- Closes a fuse box that hangs under a battery tray, so that nobody touches live metal at 44.4 V.
- Datum: x from the wall where the wires enter, y from the box's middle, heights from its rim.
- Rim outline: y ±59 at x 0, widening to ±86 at x 47, then straight to x 72. A 25 mm wide bay at y −63 goes on to x 121.
- Eight 3.6 mm wires cross the rim at x 0, centred on it, from y −39 to 52 at 13 mm pitch; a lead space 10 × 4 mm is at y 65.
- In three of the six boxes branch fuses lie behind them, centred at x 40 and warm in use. Screw heads rise 2.3 mm.
- Main fuse bolts at x 57 and 108, y −63, rise 13 and 16 mm. A flat cable lug leaves the second at 52° or 80° from x. Its palm is 20 mm across and its neck 11 mm wide; both rise 1.5 mm. A shrink sleeve insulates its neck and barrel, which stand out of the box.
- Box posts for 3.5 mm tapping screws: x 26, y −62, and x 43, y 73.
- Six a year.

Six a year don't pay for a mould, and the outline is irregular, so I print the cover in nylon powder. PA12 insulates and takes knocks. Walls and top are 2 mm.

Most of the box needs little height. At 7 mm overall there is 5 mm inside, 2.7 above the screw heads. Only the main fuse stands taller, so a dome 25 mm wide and 19 mm high covers it, with 1 mm over the higher bolt.

The wires lie half in the box's wall and half in the cover's. Half-round notches, 0.1 mm larger in radius than the wire, keep them in line when the cover is screwed down, but don't grip them: a pull on a wire goes to its screwed lug. The dome's side has openings for the lug at both angles, so one cover fits every box.

Facing each branch fuse is a slot of 16 × 3 mm, too narrow for a finger. But the box hangs with its cover down, and warm air won't sink out through a slot below the fuse, so it does little to cool it. Before the first flight I measure the fuses' temperature in the closed box at full current. If it passes their maker's limit, the box's walls need 3 mm slots too, close to the tray where warm air gathers, and I measure again. Two 8 mm bosses with 4 mm holes carry the screws down to the posts.

CAD program (build123d, mm):

```python
"""Block cover. Shuts a fuse box, with a dome over the main fuse and a slot for its lug.

Here the wall where the wires enter is at x = 119 and the box's rim at z = 24; z runs away from the tray, so it points down in use."""

from build123d import *

TAPPING_HOLE = 4
HOLDER_XS = (119, 166, 191)
HOLDER_HALVES = (59, 86)
HOLDER_WALL = 2
HOLDER_SCREWS, BOSS_D = [(145, -62), (162, 73)], 8
COVER_H, DOME_H, DOME_FROM, DOME_TO, DOME_W = 7, 19, 164, 240, 25  # the dome covers the main fuse
BUS_X = 176
BUS_Z = 12
BUS_T = 8
BUS_TOP = BUS_Z + BUS_T
BUS_FEED_Y = -63
LANE_X, LANE_PITCH = 174, 13
LANE_YS = [-39 + LANE_PITCH * i for i in range(8)]  # one for each wire
SPARE_Y = LANE_YS[-1] + LANE_PITCH  # for the common ground, or the monitor's lead
BRANCH_HOLES = 30
BRANCH_T = 1
BRANCH_BODY = (16, 8)
RING_BARREL_D = 6
WIRE_Z = BUS_TOP + BRANCH_T + RING_BARREL_D / 2
MAIN_HOLES = 51
MAIN_BLADE = (68, 16, 2)
LUG_PALM_T, LUG_REACH, LUG_BARREL_D, LUG_ANGLES = 3.5, 42, 14, (52, 80)  # the lug leaves at 52 degrees in half of the boxes, at 80 in the others
POWER_D = 3.6
DOWN = Rot(180, 0, 0)
ON_BASE = (Align.CENTER, Align.CENTER, Align.MIN)
FUSE = Pos(BUS_X, BUS_FEED_Y, BUS_TOP)
LUGS = [FUSE * Pos(MAIN_HOLES, 0, MAIN_BLADE[2] + LUG_PALM_T) * Rot(0, 0, angle) * DOWN for angle in LUG_ANGLES]  # each lies on its back, with the barrel toward the tray
BRANCH_X = LANE_X - BRANCH_HOLES


def fuse_box_outline(inset=0):
    (near, bend, far), (narrow, wide) = HOLDER_XS, HOLDER_HALVES
    with BuildSketch() as outline:
        annex = [(x, BUS_FEED_Y + s * DOME_W / 2) for x, s in ((far, -1), (DOME_TO, -1), (DOME_TO, 1), (far, 1))]
        Polygon((near, -narrow), (bend, -wide), (far, -wide), *annex, (far, wide), (bend, wide), (near, narrow), align=None)
        fillet(outline.vertices(), 4)
        if inset:
            offset(amount=-inset)
    return outline.sketch


def wire_gates():
    """Openings half in the box's wall and half in the cover's: they guide the wires, with a little play, and let the main fuse's lug out."""
    with BuildPart() as gates:
        with BuildSketch(Plane.YZ.offset(HOLDER_XS[0])):
            with Locations([(y, WIRE_Z) for y in LANE_YS]):
                Circle(POWER_D / 2 + 0.1)
            with Locations((SPARE_Y, WIRE_Z)):
                SlotOverall(10, 4)
        extrude(amount=BRANCH_X - HOLDER_XS[0])
        with Locations([lug * Pos(0, 0, LUG_PALM_T / 2) for lug in LUGS]):  # for the neck of the main fuse's lug
            Box(LUG_REACH / 2, LUG_BARREL_D - 2, LUG_PALM_T + 1, align=(Align.MIN, Align.CENTER, Align.CENTER))
    return gates.part


with BuildPart() as cover:
    for inset, mode in ((0, Mode.ADD), (HOLDER_WALL, Mode.SUBTRACT)):
        extrude(Pos(0, 0, WIRE_Z) * fuse_box_outline(inset), amount=COVER_H - inset, mode=mode)
        with BuildSketch(Plane.XY.offset(WIRE_Z)):
            with Locations(((DOME_FROM + DOME_TO) / 2, BUS_FEED_Y)):
                RectangleRounded(DOME_TO - DOME_FROM - 2 * inset, DOME_W - 2 * inset, 4 - inset)
        extrude(amount=DOME_H - inset, mode=mode)
    with Locations([(x, y, WIRE_Z) for x, y in HOLDER_SCREWS]):
        Cylinder(BOSS_D / 2, COVER_H, align=ON_BASE)
        Hole(TAPPING_HOLE / 2)
    with BuildSketch(Plane.XY.offset(WIRE_Z)):  # vents
        with Locations([(LANE_X - BRANCH_HOLES / 2, y) for y in LANE_YS]):
            SlotOverall(BRANCH_BODY[0], 3)
    extrude(amount=COVER_H, mode=Mode.SUBTRACT)
    add(wire_gates(), mode=Mode.SUBTRACT)

result = cover.part
```
